Along the top of a robot's steel beam, a gear rack and a guide rail must run parallel over the whole travel, and one long strip between them is to line up both. Measured from the beam's centreline, the rack's back is at 32 mm and the rail's near flank at 51 mm; the rail is 3,600 mm long. The strip lies on a steel pad 0.5 mm above the rail's seat. Guide blocks pass over it with their underside 6 mm above that seat. The drive's gear pushes the rack against it with 1.9 kN, at any place. One goes into each of 120 robots a year.

Rack and rail each need a straight flank to lie against. One bar with two parallel flanks serves both, so neither has to be set with a gauge along 3.6 m.

It is finished 19 mm wide, from 32 to 51 mm, and as long as the rail. At 4 mm thick its top is 4.5 mm above the rail's seat, which backs the rail's foot and leaves 1.5 mm under the passing blocks.

S235 flat bar is sawn to length with 0.5 mm to spare on each flank and plug-welded to the pad, because fillets along the flanks would keep rack and rail off them. Both flanks are ground only after that, in one holding with the rail seats, so the welding cannot spoil them.

Without holes for the plug welds, nothing could hold the bar along its length against the rack's 1.9 kN. So it has 36 through holes of 12 mm along its middle, 100 mm apart and the first 50 mm from the end. That is 8 mm more than the bar's thickness, which lets the weld reach the pad all round the hole's foot, and it leaves 3.5 mm of bar beside each finished flank. A filled hole has 113 mm² of weld, so even one plug alone would bear the 1.9 kN at 17 N/mm². The plugs are dressed flush, to keep the 1.5 mm under the blocks.

CAD program (CadQuery, mm):

```python
"""Datum bar."""

import cadquery as cq

RAIL = {30: (28, 26, 80), 25: (23, 22, 60), 20: (20, 17.5, 60)}  # ISO 12090 profile rails: width, height, hole pitch
MODULE = 2
RACK_BACK = 22
PAD_STOCK = 0.5
DATUM_T = 4
WELD_HOLE, WELD_PITCH = 12, 100  # plug welds hold the bar to its pad, so that its flanks stay free
LONG_RAIL_L = 3600
LONG_RAIL_Y = 65
PINION_TEETH = 28
PINION_R = PINION_TEETH * MODULE / 2
TRAVERSE_DRIVE = (353, -18)

DATUM = (TRAVERSE_DRIVE[1] + PINION_R + RACK_BACK, LONG_RAIL_Y - RAIL[30][0] / 2)  # from the rack's back to the rear rail


def make_datum_bar():
    return (
        cq.Workplane("XY", origin=(LONG_RAIL_L / 2, sum(DATUM) / 2, PAD_STOCK))
        .rect(LONG_RAIL_L, DATUM[1] - DATUM[0])
        .extrude(DATUM_T)
        .rarray(WELD_PITCH, 1, LONG_RAIL_L // WELD_PITCH, 1)
        .circle(WELD_HOLE / 2)
        .cutThruAll()
    )


result = make_datum_bar()
```
